Please design the key cap that a student presses to trigger a user function on a teaching robot. All heights are from the top of the circuit board.

Under the cap sits a tactile switch: body 6 mm square and 3.6 mm high, round stem 3.5 mm across with its top at 7 mm, 0.25 mm of travel, 1.6 N. Above it lies a cover plate from 13.8 to 16.8 mm, with a 15.2 mm hole centred on the stem. The plate goes on after the cap and may sit a few tenths off centre.

The cap should stand at least 2 mm proud of the plate, must never bind in the hole, and must not fall out when the robot is turned over for repair. Indoor use, bare fingers; 6,000 a year.

With only 0.25 mm of travel, any rubbing in the plate would spoil the click. So the switch stem locates the cap, and the plate only keeps it in. It is an ABS moulding, open below, that pulls straight off its core.

The body is 13 mm across, 1.1 mm clear of the hole all round while the cap stands upright, which covers the plate's misplacement and some lean. A flange 16.2 mm across stays under the 15.2 mm hole. Its top is at 13.1 mm, 0.7 mm below the plate, so the plate cannot press the key.

A central sleeve with a 3.7 mm socket goes 2 mm down over the stem and ends at 5 mm, still 1.4 mm above the switch body. Three small crush ribs in the socket, with their tips on a 3.4 mm circle, grip the stem. The socket's end lands on the stem's top and carries the push. The sleeve is cored out above that, and the skirt is about 1.5 mm thick under a 2 mm roof, to limit sink marks. The top is at 19.3 mm, 2.5 mm proud, with a 0.8 mm rounded edge.

The ribs and the wide gap are for a cap that is pressed near its edge. Without ribs, the socket's 0.2 mm of play over 2 mm of stem would let it lean about 6 degrees, which is 1 mm sideways at the plate's top, 9.8 mm above the stem. A 14 mm body has only 0.6 mm free there, and would rub. The ribs take up that play, and the 13 mm body leaves room for the stem's own play in the switch: 1.1 mm all round, or 0.8 mm with the plate 0.3 mm off centre. It is enough for a stem that leans 3 degrees, which is 0.7 mm at the plate's top, 13.2 mm above the switch body. The switch's play is not given, so it must be measured on samples before the mould is made; if the stem leans further, the body must be smaller still.

The part in FreeCAD (millimetres):

```python
"""User button."""

import math

import FreeCAD as App
import Part
from FreeCAD import Vector

BOARD_T = 1.6
SLIP = 0.1
SHIELD_Z = 63.6
SHIELD_T = 1
INSULATOR_T = 0.5
MAIN_Z = SHIELD_Z + SHIELD_T + INSULATOR_T
MAIN_TOP_Z = MAIN_Z + BOARD_T
USER_BUTTON_D = 13
BUTTON_TOP_Z = 86
BUTTON_FOOT_Z = 78.6
BUTTON_FLANGE = 1.6
TACT_H = 7
TACT_STEM_D = 3.5
GRIP_D = 3.4  # across the tips of the socket's crush ribs


def turned(profile, span=(-180, 180)):
    """A profile of (radius, z) corners revolved about z, all round or between two bearings; a corner (radius, z, r) is rounded."""
    points = [Vector(c[0], 0, c[1]) for c in profile]
    corners = []  # the points where the outline reaches, rounds and leaves each corner
    for i, c in enumerate(profile):
        p = points[i]
        if len(c) == 2:
            corners.append((p, p, p))
            continue
        r = c[2]
        u = (points[i - 1] - p).normalize()
        v = (points[(i + 1) % len(points)] - p).normalize()
        half = u.getAngle(v) / 2
        inward = (u + v).normalize()
        reach = r / math.tan(half)
        corners.append((p + u * reach, p + inward * (r / math.sin(half) - r), p + v * reach))

    edges = []
    for i, (start, middle, end) in enumerate(corners):
        edges.append(Part.LineSegment(corners[i - 1][2], start).toShape())
        if len(profile[i]) == 3:
            edges.append(Part.Arc(start, middle, end).toShape())

    face = Part.Face(Part.Wire(edges))
    face.rotate(Vector(0, 0, 0), Vector(0, 0, 1), 180 - span[1])
    return face.revolve(Vector(0, 0, 0), Vector(0, 0, 1), span[1] - span[0])


d = USER_BUTTON_D

top, skirt, socket = BUTTON_TOP_Z - MAIN_TOP_Z, BUTTON_FOOT_Z - MAIN_TOP_Z, TACT_STEM_D / 2 + SLIP
key = turned([(0, top), (d / 2 - 0.1, top, 0.8), (d / 2, skirt + 1.2), (d / 2 + BUTTON_FLANGE, skirt + 1.2), (d / 2 + BUTTON_FLANGE, skirt), (d / 2 - 1.4, skirt), (d / 2 - 1.6, top - 2, 0.8), (3.1, top - 2, 0.8),
              (2.9, TACT_H - 2), (socket, TACT_H - 2), (socket, TACT_H), (1.3, TACT_H), (1.2, top - 2), (0, top - 2)])
for a in (0, 120, 240):  # crush ribs that grip the stem, ramped toward the socket's mouth
    key = key.fuse(turned([(socket + 0.2, TACT_H - 1.9), (GRIP_D / 2, TACT_H - 1.5), (GRIP_D / 2, TACT_H + 0.2), (socket + 0.2, TACT_H + 0.2)], (a - 5, a + 5)))

result = key.removeSplitter()
Part.show(result)
```
